When a robot's platform rises by 60 mm, a gap opens between it and the top cover. We need the panel that closes the long side; there are two per robot, 600 a year. Heights are from the floor with the platform down, and sideways distances from the centreline.

- Platform: edge at 191 mm, 498 mm long, from 195 to 210 mm high, with M4 threads at mid-length and 200 mm to each side, 202.5 mm high.
- End panels: their inner faces are 503 mm apart. They are fixed to this panel by M4 screws, 180 mm from the centreline, at heights of 168 and 190 mm.
- Frame: a web stands at 195 mm and reaches 192 mm high. Inside it, bearing blocks reach 150 mm high.
- Cover: its surface is 213 mm high, and its opening begins at 198 mm.

It sees knocks from hands and boots, and dust.

The space between platform edge and frame web is 4 mm, so the panel is 2 mm sheet and runs with 2 mm to spare. DC01 bends cleanly and takes paint.

- It reaches from 210 down to 153 mm, 3 mm above the bearing blocks. With the platform up, its lower edge is at 213 mm, level with the cover, and only the 5 mm slot beside it stays open.
- Both ends are bent inward, 24 mm deep over all. These flanges stiffen the panel and meet the end panels over the full 503 mm.
- Each flange has two 5.4 mm holes for clinch nuts, because 2 mm of sheet is too thin for a good M4 thread. The upper nut sits about 1 mm below the platform.
- Three 4.5 mm holes along the top take the screws into the platform's edge.

At 600 a year, cutting and two bends need no tool of their own.

The part in CadQuery (millimetres):

```python
"""Side skirt."""

import cadquery as cq

SKIRT_FRONT = 212
SKIRT_REAR = -295
SKIRT_Y = 193
SKIRT_T = 2
SKIRT_BOTTOM = 153
SKIRT_FLANGE, SKIRT_SCREW_Y, SKIRT_SCREW_Z, SKIRT_SCREW_X = 24, 180, (168, 190), 200
PLATFORM_TOP = 210
PLATFORM_T = 15
PLATE_L = 1500
CLEAR = {3: 3.4, 4: 4.5, 5: 5.5, 6: 6.6, 8: 9, 10: 11}  # ISO 273 clearance holes
CLINCH = {4: (5.4, 7.9, 2), 5: (6.4, 8.7, 2), 6: (8.7, 11, 4)}  # self-clinching nuts: hole, body, height

SKIRT_HALF = (SKIRT_FRONT - SKIRT_REAR) / 2


def block(half, back, radius):
    """A block from the flange ends to the given back, with its two back corners rounded."""
    front = SKIRT_Y - SKIRT_FLANGE
    return (
        cq.Workplane("XY", origin=(0, front, SKIRT_BOTTOM))
        .box(2 * half, back - front, PLATFORM_TOP - SKIRT_BOTTOM, centered=(True, False, False))
        .edges("|Z and >Y")
        .fillet(radius)
    )


screw_holes = (
    cq.Workplane("XZ")
    .pushPoints([(k * SKIRT_SCREW_X, PLATFORM_TOP - PLATFORM_T / 2) for k in (-1, 0, 1)])
    .circle(CLEAR[4] / 2)
    .extrude(PLATE_L, both=True)
)
flange_holes = (
    cq.Workplane("YZ")
    .pushPoints([(SKIRT_SCREW_Y, z) for z in SKIRT_SCREW_Z])
    .circle(CLINCH[4][0] / 2)
    .extrude(PLATE_L, both=True)
)

skirt = (
    block(SKIRT_HALF - SKIRT_T, SKIRT_Y, 2 * SKIRT_T)
    .cut(block(SKIRT_HALF - 2 * SKIRT_T, SKIRT_Y - SKIRT_T, SKIRT_T))
    .cut(screw_holes)
    .cut(flange_holes)
)

result = skirt
```
